Ice cream is handed to customers through a steel box whose open top needs a removable lid. Taking the centre of that opening as datum, the box measures 286 by 179 mm outside with 2 mm walls, and two lugs, level with its rim, offer M4 threads at x ±135, y 0; they are welded in and may stray by half a millimetre. Two sliding panels, 278 mm wide at y ±81.5, rise against the lid with up to 36 N each and are drawn out upwards for washing once it is off. The place is wet, in the customer's view and cleaned daily, and the yearly need is 100.

A flat plate of stainless 304 does the job. It covers the box exactly, 286 by 179 mm, with no rim turned down, so it lifts straight off and has no fold to hold spilt mix. It is laser cut and polished to a mirror.

One panel pushing alone makes the plate lever on the opposite edge, and the two screws together hold 36 × 171 / 89.5 = 69 N. Both panels together give slightly more, 72 N. Even taken as a single load midway between screws 270 mm apart, that is 4,860 N mm. At 2 mm thickness the section modulus is 119 mm³ and the stress 41 MPa.

The holes are 5.5 mm for M4 screws. That leaves 0.75 mm all round, more than the lugs stray. The corners are rounded by 1 mm. Hands meet the cut edges whenever the lid comes off for washing, and as the laser leaves them they are sharp. They are therefore broken by 0.3 mm on both faces, round the holes too. That widens the holes' rims to 6.1 mm, which a 7.6 mm M4 button head still covers when a lug strays by half a millimetre.

CAD program (CadQuery, mm):

```python
"""Hatch roof. The origin lies 480 below the centre of the box's opening, so the plate's underside is at z = 480."""

import cadquery as cq

CLEAR = {3: 3.4, 4: 4.5, 5: 5.5, 6: 6.6, 8: 9}

HATCH_X = 141
HATCH_Y = 87.5
HATCH_TOP = 480
HATCH_T = 2
ROOF_LUG = (30, 12, 12)
EDGE_BREAK = 0.3  # on the cut edges, which hands meet
HATCH_ROOF_SCREWS = [(side * (HATCH_X - ROOF_LUG[1] / 2), 0) for side in (-1, 1)]


def make_hatch_roof():
    return (
        cq.Workplane("XY", origin=(0, 0, HATCH_TOP))
        .box(2 * (HATCH_X + HATCH_T), 2 * (HATCH_Y + HATCH_T), HATCH_T, centered=(True, True, False))
        .edges("|Z")
        .fillet(1)
        .faces(">Z")
        .workplane(origin=(0, 0, HATCH_TOP + HATCH_T))
        .pushPoints(HATCH_ROOF_SCREWS)
        .hole(CLEAR[5])
        .faces("|Z")
        .edges()
        .chamfer(EDGE_BREAK)  # outline and holes, on both faces
    )


result = make_hatch_roof()
```
